Columns hold apart the steel plates of a delivery robot's frame. There are two storeys with a clear height of 194 mm, and four columns in each, so we need 12,000 a year.

Every plate has a 5.5 mm hole on the column's axis for an M5 screw. The plate under the foot also has a 3.2 mm hole, 7 mm ahead of the axis, to set the column's angle.

Moulded covers are screwed to the columns from the front or the rear with M4 screws. These arrive square to the axis, 59 mm from an end, and the cover's wall bears on a face 10 mm from the axis. Any column should fit any place.

A push at the robot's top puts about 70 N of pull and 10 N of side load on one column.

With 10 N at the end of 194 mm the bending stress stays under 3 MPa, so screws set the section, not strength. I use an extruded aluminium profile, 20 x 20 mm, which gives the covers their face at 10 mm. At 12,000 a year one profile, sawn to length, beats anything machined from solid.

The section has a 4.2 mm port on its axis. That's the core size of M5, so both ends are tapped 14 mm deep without drilling. Two channels down the sides save about a quarter of the metal.

M4 holes run right through, 59 mm from each end, and serve a cover from the front or the rear. Because both ends are alike in this, one length fits both storeys.

A single M5 screw would let the column turn, and the cross holes would miss their screws. A 3 mm hole in the foot, 7 mm off the axis, takes a spring pin that fits the plate's hole.

CAD program (CadQuery, mm):

```python
"""Pillar."""

import cadquery as cq

PROFILE, PORT_D, PILLAR_L, PILLAR_TAP, PORT_THREAD = 20, 4.2, 194, 59, 14
DOWEL_D = 3
DOWEL_IN = 6
DOWEL_Y = 7

PROFILE_OUTLINE = [(sx * x, sy * y) for sx, sy, way in ((1, 1, 1), (-1, 1, -1), (-1, -1, 1), (1, -1, -1))
                   for x, y in [(5, 4.5), (6, 5.5), (10, 5.5), (10, 9.2), (9.2, 10)][::way]]  # 20 x 20 with two cable channels and a screw port
length = PILLAR_L
tap = PILLAR_TAP

part = (
    cq.Workplane("XY")
    .polyline(PROFILE_OUTLINE).close()
    .circle(PORT_D / 2)
    .extrude(length)
)

for end in ("<Z", ">Z"):
    part = part.faces(end).workplane(origin=(0, 0, 0)).hole(5, PORT_THREAD)

cross_holes = (
    cq.Workplane("XZ")
    .pushPoints([(0, tap), (0, length - tap)])
    .circle(4 / 2)
    .extrude(PROFILE, both=True)
)
dowel_hole = cq.Workplane("XY").center(0, DOWEL_Y).circle(DOWEL_D / 2).extrude(DOWEL_IN)

result = part.cut(cross_holes).cut(dowel_hole)
```
